- Seat and stem guide of a helium valve; a refrigerator has one for inlet and one for exhaust. Heights are from the seat.
- Pocket: 14 mm bore up to a step at 7 mm, whose edge is chamfered to 15.2 mm. Above it the bore is 26 mm, up to a flat cover at 18 mm.
- A steel poppet with a 10 mm face closes from below and opens 1.5 mm. Its 4 mm stem runs up through body and cover.
- Gas passes the poppet and leaves sideways above the step. At the inlet it goes down two 4 mm holes, 10.5 mm from the valve's axis.
- The inlet body also seals against the space above, round rim and stem.
- Pressure difference: 15 bar. The poppet closes with 76 N.
- 52 million dry strokes at room temperature.
- 1,000 a year.

The body seals and guides without grease, so I make it of PEEK, which gives a little under a steel poppet and lets a dry stem slide. Seat and guide are turned in one chucking, so the poppet lands square.

The throat is 7 mm. That leaves a sealing land 1.5 mm wide under the poppet, pressed with 76 N / 40 mm² = 1.9 MPa. Less the stem, the throat passes 26 mm². One 4 mm cross hole gives two outlets with 25 mm² together, and the open poppet gives π × 7 × 1.5 = 33 mm², so no point chokes the rest.

Outside, a 16 mm waist rests on the step beyond its chamfer, yet clears the gas holes by 0.5 mm. The rim above is 6 mm thick. At the inlet, gas lifts the body with 1.5 × π/4 × 26² = 800 N, which the rim passes flat to the cover.

Grooves on nose and rim take O-rings of 1.5 mm cord, squeezed 23%. A recess on top takes the stem's. The exhaust uses the same body with only the nose ring.

CAD program (OpenSCAD, mm):

```openscad
// Valve body.

$fn = 96;

VALVE_BORE = 14;
VALVE_MOUTH = 26;
VALVE_STEP = 11;
BODY_H = 18;
BODY_PORT = 9.5;
THROAT = 7;
BODY_RIM = 12;
NOSE_RING_Z = 3.5;
RIM_RING_Z = 15;
STEM_D = 4;
GAS_HOLE = 4;

nose = VALVE_BORE - 0.1;
rim = VALVE_MOUTH - 0.1;
step = BODY_H - VALVE_STEP;

// A body of revolution about z, from [diameter, z] corners.
module turned(profile) {
    rotate_extrude()
        polygon([for (p = profile) [p[0] / 2, p[1]]]);
}

module sleeve(bore, outside, length) {
    turned([[bore, 0], [outside, 0], [outside, length], [bore, length]]);
}

difference() {
    turned([
        [THROAT, 0], [nose - 1, 0], [nose, 0.5], [nose, step],
        [16, step], [16, BODY_RIM], [rim, BODY_RIM], [rim, BODY_H],
        [STEM_D + 2.4, BODY_H], [STEM_D + 2.4, BODY_H - 2],
        [STEM_D + 0.1, BODY_H - 2], [STEM_D + 0.1, BODY_RIM], [THROAT, BODY_RIM]
    ]);

    for (ring = [[VALVE_BORE, NOSE_RING_Z], [VALVE_MOUTH, RIM_RING_Z]])
        translate([0, 0, ring[1] - 1])
            sleeve(ring[0] - 2.3, ring[0], 2);  // O-ring groove

    translate([0, 0, BODY_PORT])
        rotate([90, 0, 0])
            cylinder(d = GAS_HOLE, h = VALVE_MOUTH, center = true);
}
```
